- A fast, lightly loaded gear: it takes the drive from a servo's motor pinion to the second gear.
- 200,000 a year; about 3,640 rpm on 6 V, greased; 0.016 N m in a stall.
- Datum, mm: axis of a fixed 1.5 pin; Z 0 is the thrust pad beneath the gear.
- Motor pinion: brass, 10 teeth, module 0.3, 20°, shift +0.4, 9 away, Z −0.6 to 1.8. Ratio 5:1.
- Second gear: acetal, 48 teeth, module 0.3, 25°, shift −0.2, 9 away, Z 1.3 to 3.3.
- The third gear, on the same pin, rests on top at Z 3.6.
- A fixed hood's flat face stands 8.0 from the axis, on the motor's side.

Height is what this gear must save, since three more gears stand above it. The force at the wheel's teeth is only 0.016 N m / 7.5 mm = 2.1 N, so a 1 mm face is enough for the 50 teeth. The tip diameter of 15.36 mm leaves 0.3 mm to the hood.

The 12-tooth pinion runs from Z 1 to 3.6. It covers the second gear's full face, and its end is the seat for the third gear. Under its roots, 0.7 mm of plastic remains round the 1.53 mm bore.

Unfilled PA6 suits the light load, and it runs against brass on one side and acetal on the other. The gear is injection moulded with both sets of teeth and the bore in one mould half, so they stay concentric. The flat back takes three pin gates. The wheel's teeth are 0.06 mm thin on the pitch circle, which gives the first mesh its backlash.

The model, in build123d:

```python
"""First gear."""

from collections import namedtuple
from math import acos, cos, degrees, pi, radians, sin, tan
from build123d import *

LEAD_IN = 0.3
FACE_GAP = 0.3
PIN_PLAY = 0.03
DECK_Z = 22.7
Mesh = namedtuple("Mesh", "module pinion wheel pressure_angle shift face thicker")
MESHES = [
    Mesh(0.3, 10, 50, 20, 0.4, 1, (0, -0.2)),
    Mesh(0.3, 12, 48, 25, 0.2, 2, (0, -0.15)),
    Mesh(0.4, 10, 35, 25, 0.2, 3.9, (0.05, -0.15)),
    Mesh(0.5, 13, 33, 25, 0.15, 4.7, (-0.1, 0.02)),
]
GEAR1_Z = DECK_Z + 0.5
GEAR2_Z = GEAR1_Z + MESHES[0].face + FACE_GAP
GEAR3_Z = GEAR2_Z + MESHES[1].face + FACE_GAP
PIN_D = 1.5
GEAR_BORE = PIN_D + PIN_PLAY


def level(z, x=0, y=0):
    return Plane(origin=(x, y, z))


def polar(r, angle):
    return r * cos(radians(angle)), r * sin(radians(angle))


def turned(*outline):
    """A round body about Z from (diameter, z) points, closed along the axis."""
    points = [(0, outline[0][1]), *((d / 2, z) for d, z in outline), (0, outline[-1][1])]
    with BuildPart() as body:
        with BuildSketch(Plane.XZ):
            Polygon(*points, align=None)
        revolve(axis=Axis.Z)
    return body.part


def bore(d, mouth, floor, x=0, y=0, draft=0.0):
    """A hole along Z with a lead-in chamfer at its mouth."""
    way = 1 if floor > mouth else -1
    narrow = d - 2 * abs(floor - mouth) * tan(radians(draft))
    return Pos(x, y) * turned((d + 2 * LEAD_IN, mouth), (d, mouth + way * LEAD_IN), (narrow, floor))


def tip_diameter(module, teeth, shift):
    return module * (teeth + 2 + 2 * shift)


def gear_outline(mesh, teeth, shift, thicker, z, phase):
    """Involute spur teeth with round roots; with phase 0 a tooth points along +X, with 0.5 a gap."""
    module, alpha = mesh.module, radians(mesh.pressure_angle)
    base = module * teeth / 2 * cos(alpha)
    tip = tip_diameter(module, teeth, shift) / 2
    root = tip - 2.25 * module
    foot = root + 0.25 * module
    start = max(foot, base)
    involute = lambda a: tan(a) - a
    half = lambda r: degrees((pi / 2 + 2 * shift * tan(alpha) + thicker) / teeth + involute(alpha) - involute(acos(base / r)))
    pitch = 360 / teeth
    with BuildLine() as tooth:
        for side in (-1, 1):
            ThreePointArc(*(polar(r, side * half(r)) for r in (start, (start + tip) / 2, tip)))
            if start > foot:
                Line(polar(foot, side * half(start)), polar(start, side * half(start)))
        CenterArc((0, 0), tip, -half(tip), 2 * half(tip))
        ThreePointArc(polar(foot, half(start)), polar(root, pitch / 2), polar(foot, pitch - half(start)))
    with BuildSketch(level(z)) as sketch:
        make_face([edge.rotate(Axis.Z, (k + phase) * pitch) for k in range(teeth) for edge in tooth.edges()])
    return sketch.sketch


def wheel(stage, z, phase=0.0):
    mesh = MESHES[stage]
    return gear_outline(mesh, mesh.wheel, -mesh.shift, mesh.thicker[1], z, phase)


def pinion(stage, z, phase=0.0):
    mesh = MESHES[stage]
    return gear_outline(mesh, mesh.pinion, mesh.shift, mesh.thicker[0], z, phase)


face, top = MESHES[0].face, GEAR3_Z - GEAR1_Z
with BuildPart() as gear:
    extrude(wheel(0, 0), face)
    extrude(pinion(1, face), top - face)
    add(bore(GEAR_BORE, top, 0), mode=Mode.SUBTRACT)

result = gear.part
```
